Push key for a mower's control panel, used outdoors and pressed with wet or gloved fingers.

Depths in mm below the panel's face, on the key's axis:

- The panel is 2 thick with an 11 hole.
- A circuit board lies at 8.6; its edge passes 5.5 from the axis of one red key and 6 from that of the other. On it a push switch, 5 high, stands under the key.
- The key must work the switch, return by itself, and never rest on it.
- Rain on the panel must not reach the switch through the hole.
- Nearest obstacle behind the panel: the edge of the shell's opening, into which the panel is lowered with keys and board fitted. It passes 6.45 from the axis of one red key at a depth of 2, and slopes away to 6.95 at 4.2. Beside the other red key stands a post 5.3 across, 12.5 from its axis.
- Two red keys per mower, 16,000 a year. Another 24,000 of the same shape are needed in three other colours.

One soft part can be button, spring and seal together, so I press it in silicone, which stays elastic in cold and sun. All colours can share the mould.

The crown is 10.5 mm across, 0.25 mm clear of the hole all round, and stands 0.6 mm proud so that a finger finds it. A 12.8 mm flange behind the panel keeps it in.

From the flange a skirt about 1.1 mm thick runs down to the board. It is 0.7 mm too long for the gap, so fitting the board squeezes it against the panel's back. That holds the key without fasteners and closes the hole to rain, provided the whole foot of the skirt stands on the board.

The squeeze shortens the skirt by a tenth, which bulges it by about 0.3 mm. At one red key only 0.05 mm is free beside the shell's edge, so in its present place the skirt rubs on that edge when the panel goes in. Nor does its foot, 5.3 to 6.4 mm from the axis, stand fully on the board: 0.9 of its 1.1 mm hangs over the board's edge at this key, and 0.4 mm at the other red one. There the foot can slip off, the flange loses its pressure and rain gets in.

Cutting back the shell's edge would free the skirt, but the foot would still hang over the board's edge. I therefore ask the designers of panel and board to move the hole and switch of each of the five keys 1.5 mm away from the board's nearest edge, before either is made. The board then reaches at least 7 mm from every axis and the shell's edge stays 7.9 mm away, both beyond the 6.7 mm of the bulged skirt; the key is drawn for these new places and needs no other size. In the old ones it would still rub and could let rain in.

The middle of the crown is 1.6 mm thick and gives under the finger. A nub under it, 3.4 mm in diameter at its end, stops 0.2 mm above the switch, so the squeeze alone cannot press it.

The part in build123d (millimetres):

```python
"""Red key. A silicone key: the board squeezes its skirt against the keypad, and its crown gives until the nub presses the board's switch."""

import math
from build123d import *

KEYPAD_T = 2
KEY_D, KEY_FLANGE_D, TACT_H, KEY_GAP, KEY_SQUEEZE = 10.5, 12.8, 5, 0.2, 0.7
DISPLAY_DEPTH = 8.6


def legs(corners):
    """For each corner (x, y, ...): its point, the way in, the way out and the angle between them."""
    points = [Vector(c[0], c[1]) for c in corners]
    ways = [(b - a).normalized() for a, b in zip(points[-1:] + points, points + points[:1])]
    return [(p, a, b, math.atan2(a.cross(b).Z, a.dot(b))) for p, a, b in zip(points, ways, ways[1:])]


def inward(corners, inset):
    """The corners (x, y, radius) of an outline that lies inset inside this one."""
    hand, moved = math.copysign(1, sum(bend for *_, bend in legs(corners))), []
    for (p, a, b, bend), (_, _, *r) in zip(legs(corners), corners):
        p += Vector(-a.Y - b.Y, a.X + b.X) * (hand * inset / (1 + a.dot(b)))
        moved.append((p.X, p.Y, max(r[0] - inset * hand * math.copysign(1, bend), 0.3) if any(r) else 0))
    return moved


def outline(corners, inset=0.0, plane=Plane.XY):
    """A closed wire through corners (x, y, radius), moved inward by inset."""
    corners, turns = inward(corners, inset), []
    for (p, a, b, bend), (_, _, r) in zip(legs(corners), corners):
        back = r * math.tan(abs(bend) / 2)
        turns.append((p - a * back, p + (b - a).normalized() * (r / math.cos(bend / 2) - r), p + b * back) if r else (p,))
    edges = []
    for turn, following in zip(turns, turns[1:] + turns[:1]):
        edges += [Edge.make_three_point_arc(*turn)] if len(turn) == 3 else []
        edges.append(Edge.make_line(turn[-1], following[0]))
    return plane.from_local_coords(Wire(edges))


def turned(corners, inset=0.0, plane=Plane.XY):
    """A body of revolution about the plane's normal, from corners (radius, height, fillet)."""
    return Solid.revolve(Face(outline(corners, inset, Plane(plane.origin, plane.x_dir, -plane.y_dir))), 360, Axis(plane.origin, plane.z_dir))


top, rim, under, foot, nub = KEY_D / 2, KEY_FLANGE_D / 2, -KEYPAD_T - 1, -DISPLAY_DEPTH - KEY_SQUEEZE, TACT_H + KEY_GAP - DISPLAY_DEPTH
with BuildPart() as key:
    add(turned([(0, 0.6), (top, 0.6, 0.8), (top, -KEYPAD_T), (rim, -KEYPAD_T), (rim, foot), (rim - 1.1, foot), (rim - 1.2, under),
                (top - 1, under), (top - 1.2, -1), (2, -1), (1.7, nub), (0, nub)]))

result = key.part
```
